A glass spirit level lies in the open on the frame of a surveying instrument, just below the swinging telescope. It needs a guard that the user can read it through.

Datum: the middle of the vial, on the machined seat.
- Vial: 4 mm diameter, 22 mm long, top at 5.8 mm
- Its brass holder: 7 mm wide and 4 mm high from −15 to +15 mm; beyond that a 2 mm tab runs to +25 mm, with a screw head 5 mm wide and 4.1 mm high at +21.5 mm
- At the other end the holder runs on to −23.5 mm. An adjusting screw at −20 mm must stay accessible, and the holder must move slightly there
- Seat: 6 mm to either side of the axis, and to +28.5 mm
- Height limit: 10 mm
- Rain, sun, knocks
- 2,000 a year; tool opens in one direction only

A clear lid over the vial and the fixed screw does the job, while the adjusting end stays outside. It is moulded in UV-stabilised polycarbonate, which is transparent and survives knocks; the plain grade yellows and turns brittle in the sun.

The lid is 42.5 × 11.5 mm at its foot, so it stands on the seat from −14.5 to +28 mm. It is 8 mm high with a 1 mm wall, which leaves 1.2 mm over the vial and keeps within the limit of 10 mm. A height of 7 mm would leave only 0.2 mm, and limit how far the adjusting screw can raise the vial. It would also be too little for knocks: some 40 to 90 N on the middle of the roof bends it by 0.2 mm, which would bring it onto the glass. At 8 mm, the same force still leaves 1 mm.

One end has an opening 4.5 mm high and about 7.5 mm wide. The holder passes through it with a little room all round, so adjustment doesn't press on the lid.

Sides with 4 degrees of draft release from a plain two-plate mould, and the opening reaches down to the rim, so it needs no side core. The top edges are rounded by 2 mm. The flat rim is bonded to the frame.

The model, in CadQuery:

```python
"""Level window. The origin lies on the seat, 3 mm from the vial's middle toward the fixed screw."""

import math
import cadquery as cq


def slope(length, degrees):
    return abs(length) * math.tan(math.radians(degrees))


def oblong(width, height, radius):
    return cq.Sketch().rect(width, height).vertices().fillet(radius).reset()


LEVEL_W = 7
LEVEL_H = 4
LEVEL_WINDOW, LEVEL_WINDOW_H, LEVEL_WINDOW_T = (42.5, 11.5, 3), 8, 1  # the roof clears the vial by 1.2; the corners leave room for the rounded top edges
LEVEL_WINDOW_X = 3.75


def level_window_skin(inset=0.0):
    width, height, radius = LEVEL_WINDOW
    start, end = -int(bool(inset)), LEVEL_WINDOW_H - inset
    top = inset + slope(end - start, 4)
    return (
        cq.Workplane("XY", origin=(LEVEL_WINDOW_X, 0, start))
        .placeSketch(
            oblong(width - 2 * inset, height - 2 * inset, radius - inset),
            oblong(width - 2 * top, height - 2 * top, radius - top).moved(cq.Location(cq.Vector(0, 0, end - start))),
        )
        .loft(ruled=True)
        .faces(">Z")
        .edges()
        .fillet(2 - inset)
    )


def level_window_way():
    """The holder's free end reaches out of the window, to the capstan screw."""
    width, height, depth = 6, LEVEL_W + 0.8, LEVEL_H + 1.5
    inset = slope(depth, 2)
    return (
        cq.Workplane("XY", origin=(LEVEL_WINDOW_X - LEVEL_WINDOW[0] / 2, 0, -1))
        .rect(width, height)
        .workplane(offset=depth)
        .rect(width - 2 * inset, height - 2 * inset)
        .loft(ruled=True)
    )


window = level_window_skin().cut(level_window_skin(LEVEL_WINDOW_T)).cut(level_window_way())

result = window
```
